Please design the chin that holds the downward camera under the robot's flooded nose. Datum: the hull axis, 124 mm behind the nose tip.

The nose skin there is round, with a radius of 94; it is 89 at 22 mm ahead and 97 at 22 mm behind. It has a hole of 36.6 on the centreline and two bosses at 42 to each side, piloted for 2.9 mm tapping screws 19 long.

The camera is a cylinder of 28 by 62 with a collar of 33 by 5 at its lens end, and its cable leaves at the top. It goes in from below. A plate with two 2.9 mm screws, 46 apart, keeps it there. Sonar arrays begin 31 behind the datum.

It sees water on all sides, a knock now and then, and no pressure difference. 20 a year.

The top has to follow a nose that curves both ways, so I print it in PA12 and cut its upper face with the nose's own surface. Milling that face would take many fine passes, and nylon doesn't mind the sea.

The block is 116 wide and 44 long, which covers both bosses and ends 9 mm short of the arrays. Its underside lies 102 below the axis, so on the centreline it stands 8 mm proud at the camera's axis, 13 at the front edge and 5 at the back. Corners of 18 and a 3 mm edge radius let ropes slide off.

A sleeve of 36 reaches up through the skin's hole and guides the camera in a bore of 28.4. A counterbore of 33.4 by 5 takes the collar, flush with the underside, so the plate clamps it flat. The outer screws sit in 12 mm deep counterbores, with about 6 mm of nylon between head and skin.

The part in build123d (millimetres):

```python
"""Camera housing."""

from collections import namedtuple
from build123d import *

Drilling = namedtuple("Drilling", "place d depth thread pitch sink flat reamed", defaults=(0, 0, 0, False, False))
CLEAR = {3: 3.4, 4: 4.5, 5: 5.5, 6: 6.6}
PILOT = 2.3  # for 2.9 tapping screws in nylon


def under(x, y, z):
    """A place whose z points down."""
    return Pos(x, y, z) * Rot(0, 180, 0)


def drilled(places, d, depth, **more):
    return [Drilling(p, d, depth, **more) for p in places]


HULL_R = 100
SONAR_Y = 230
CAP_R = 46
CAP_L = 26
NOSE_CURVE = [(CAP_R, CAP_L), (80, 52), (HULL_R, 116), (HULL_R, 196)]
CHIN_Y, CHIN_W, CHIN_L, CHIN_Z = 124, 116, 44, -102
CHIN_SCREW_X = 42
CHIN_SEAT = -90
RETAINER_X = 23
CAMERA_D = 28
CAMERA_COLLAR = (33, 5)
ON = (Align.CENTER, Align.CENTER, Align.MIN)
CUT = Mode.SUBTRACT


def drill(holes):
    """Cuts holes into the piece that is being built; threads are plain, at their major diameter."""
    cutters = []
    for h in holes:
        r, core, lip = h.d / 2, (h.d - h.pitch) / 2, max(h.sink, h.d) / 2
        points = [(0, 0.4), (lip, 0.4)] + [(lip, 0), (r, r - lip)] * bool(h.sink) + [(r, -h.thread), (core, -h.thread)] * bool(h.thread)
        points += [(core, -h.depth), (0, -h.depth - (0 if h.flat else 0.6 * core))]
        cutters.append(h.place * Solid.revolve(Face(Wire.make_polygon([(x, 0, z) for x, z in points])), 360, Axis.Z))
    add(cutters, mode=CUT)


def nose_skin():
    with BuildPart() as skin:
        with BuildSketch():
            with BuildLine():
                Bezier(*NOSE_CURVE)
                Polyline(NOSE_CURVE[-1], (HULL_R, SONAR_Y), (0, SONAR_Y), (0, CAP_L), NOSE_CURVE[0])
            make_face()
        revolve(axis=Axis.Y)
    return skin.part


with BuildPart() as chin:
    with BuildSketch(Plane.XY.offset(CHIN_Z)):
        RectangleRounded(CHIN_W, CHIN_L, 18)
    extrude(amount=45)
    fillet(chin.edges().group_by(Axis.Z)[0], 3)
    add(Pos(0, -CHIN_Y, 0) * nose_skin(), mode=CUT)
    with Locations((0, 0, CHIN_Z)):
        Cylinder(CAMERA_D / 2 + 4, 35, align=ON)
    with Locations(under(0, 0, CHIN_Z)):
        CounterBoreHole(CAMERA_D / 2 + 0.2, CAMERA_COLLAR[0] / 2 + 0.2, CAMERA_COLLAR[1])
    with Locations([under(s * CHIN_SCREW_X, 0, CHIN_Z) for s in (-1, 1)]):
        CounterBoreHole(CLEAR[3] / 2, 3.5, CHIN_SEAT - CHIN_Z)
    drill(drilled([under(s * RETAINER_X, 0, CHIN_Z) for s in (-1, 1)], PILOT, 14))

result = chin.part
```
